The upper arm of our robot is a casting, open on its outer side, where a belt, a driver board and a cable lie. Close that side against dust and fingers. The cover bears no load but the odd knock, and comes off for service.

The datum is the elbow axis where it meets the casting's flat joint face. Positions are across the arm, then toward the shoulder.

- Joint face: 90 wide, with a round end of radius 45 about the datum, running 184.5 toward the shoulder. There the next link turns against it.
- M3 threads, 7 deep: (±39.5, 33), (±39.5, 114), (±36, 171) and (0, −39.5).
- Standing out of the joint face: cable up to 15.3 high near the datum and 11 high from 100 to 172, board sockets 4.6, pulley 2.

Quantity: 100 a year.

The cable near the elbow sets the depth: 15.3 mm, plus a little air, plus the wall. The cover is therefore 20 mm deep with a 2.5 mm wall, which leaves about 2 mm over the cable.

Its outline follows the casting, 90 mm wide with the round end. It stops 1 mm short of the joint face's shoulder end, so it can't rub on the link that turns there. That end slopes back, and the outer rim is rounded at 14 mm so that knocks glance off.

Seven bosses of 11 mm stand inside at the threads. The screw heads are sunk to seats 6 mm above the joint face, so M3 × 12 screws get 6 mm of thread.

Sintered PA12, painted, suits a thin shell with inner bosses at 100 a year, and needs neither draft nor a mould.

The model, in build123d:

```python
"""Arm cover. The brief's datum lies at (60, 0, 283): x points out of the joint face, y across the arm, and z away from the shoulder."""

import math
from functools import cache
from build123d import *

def corners(u, v, at=(0, 0)):
    return [(at[0] + a * u, at[1] + b * v) for a in (1, -1) for b in (1, -1)]


J3_SEAM = 98
UPPER_ARM = 283
SEAM = 0.5  # gap between links that turn against each other, and between covers
COVER = 2.5
CLEAR = {2: 2.4, 2.5: 2.9, 3: 3.4, 4: 4.5, 5: 5.5, 6: 6.6, 8: 9}
COUNTERBORE = {2: 4.3, 2.5: 5.1, 3: 6.2, 4: 7.8, 5: 9.5, 6: 11, 8: 14.5}
UPPER_D = 90
PLATE_SEAM = 60
PLATE_OUT = 80
ARM_COVER_SCREWS = [*corners(39.5, 40.5, (0, 209.5)), (0, UPPER_ARM + 39.5), (36, 112), (-36, 112)]
ALONG_Z, ALONG_X, ALONG_Y = Plane.XY, Plane.YZ, Plane.XZ  # sketch planes; XZ looks toward -y
CUT = Mode.SUBTRACT


def prism(sketch, a, b, on=ALONG_Z, mode=Mode.ADD):
    """Extrudes a sketch from a to b along a plane's normal."""
    extrude(on.offset(min(a, b)).location * sketch, abs(b - a), dir=on.z_dir, mode=mode)


def rod(d, a, b, at=((0, 0),), on=ALONG_Z, mode=Mode.ADD):
    add([Solid.make_cylinder(d / 2, abs(b - a), Plane(on.from_local_coords((u, v, min(a, b))), on.x_dir, on.z_dir)) for u, v in at], mode=mode)


def hole(d, a, b, at=((0, 0),), on=ALONG_Z):
    rod(d, a, b, at, on, CUT)


def turned(profile, at=((0, 0),), on=ALONG_Z, mode=Mode.ADD):
    """Revolves a closed profile of (radius, height) about the plane's normal through each point."""
    solid = Solid.revolve(Face(Wire.make_polygon([(r, 0, z) for r, z in profile])), 360, Axis.Z)
    add([solid.moved(on.location * Pos(u, v)) for u, v in at], mode=mode)


def counterbored(size, top, seat, end, at=((0, 0),), on=ALONG_Z):
    """Holes for cap screws whose heads bear at seat."""
    turned([(0, top), (COUNTERBORE[size] / 2, top), (COUNTERBORE[size] / 2, seat), (CLEAR[size] / 2, seat), (CLEAR[size] / 2, end), (0, end)], at, on, CUT)


def pad(w, h, r=0, at=(0, 0)):
    with BuildSketch(mode=Mode.PRIVATE) as sketch, Locations(at):
        RectangleRounded(w, h, r) if r else Rectangle(w, h)
    return sketch.sketch


def outline(points):
    """A sketch through points (u, v) or (u, v, corner radius)."""
    edges, ends = [], []
    for k, p in enumerate(points):
        here, r = Vector(p[0], p[1]), p[2] if len(p) > 2 else 0
        back, on = ((Vector(q[0], q[1]) - here).normalized() for q in (points[k - 1], points[(k + 1) % len(points)]))
        half = math.radians(back.get_angle(on)) / 2
        run = r / math.tan(half)
        ends.append((here + back * run, here + (back + on).normalized() * (r / math.sin(half) - r) if r else None, here + on * run))
    for k, (a, mid, b) in enumerate(ends):
        edges += [Edge.make_three_point_arc(a, mid, b)] if mid is not None else []
        edges.append(Edge.make_line(b, ends[(k + 1) % len(ends)][0]))
    face = Face(Wire(edges))
    return face if face.normal_at().Z > 0 else -face


def arm_side(inset, top):
    """The upper arm seen from outside."""
    r = UPPER_D / 2 - inset
    with BuildSketch(mode=Mode.PRIVATE) as side:
        add(pad(2 * r, UPPER_ARM - top, 0, (0, (UPPER_ARM + top) / 2)))
        with Locations((0, UPPER_ARM)):
            Circle(r)
    return side.sketch


def arm_cover_body(inset):
    top, out = J3_SEAM + SEAM + 1 + inset, PLATE_OUT - inset
    with BuildPart() as body:
        prism(arm_side(inset, top), PLATE_SEAM - inset, out, ALONG_X)
        prism(outline([(PLATE_SEAM + 2, top), (PLATE_SEAM + 2, top - 5), (out + 1, top - 5), (out + 1, top + 14)]), -50, 50, ALONG_Y, CUT)
        rim = [e for e in body.edges() if e.center().X > PLATE_SEAM + 4 and (abs(e.center().Y) > 30 or e.center().Z > UPPER_ARM)]
        fillet([e for e in rim if e.bounding_box().size.X < 0.1], 14 - inset)
    return body.part


@cache
def make_arm_cover():
    with BuildPart() as room:
        add(arm_cover_body(COVER))
        hole(11, PLATE_SEAM - 5, PLATE_OUT, ARM_COVER_SCREWS, ALONG_X)
    with BuildPart() as cover:
        add(arm_cover_body(0))
        add(room.part, mode=CUT)
        counterbored(3, PLATE_OUT, PLATE_SEAM + 6, PLATE_SEAM, ARM_COVER_SCREWS, ALONG_X)
    return cover.part


result = make_arm_cover()
```
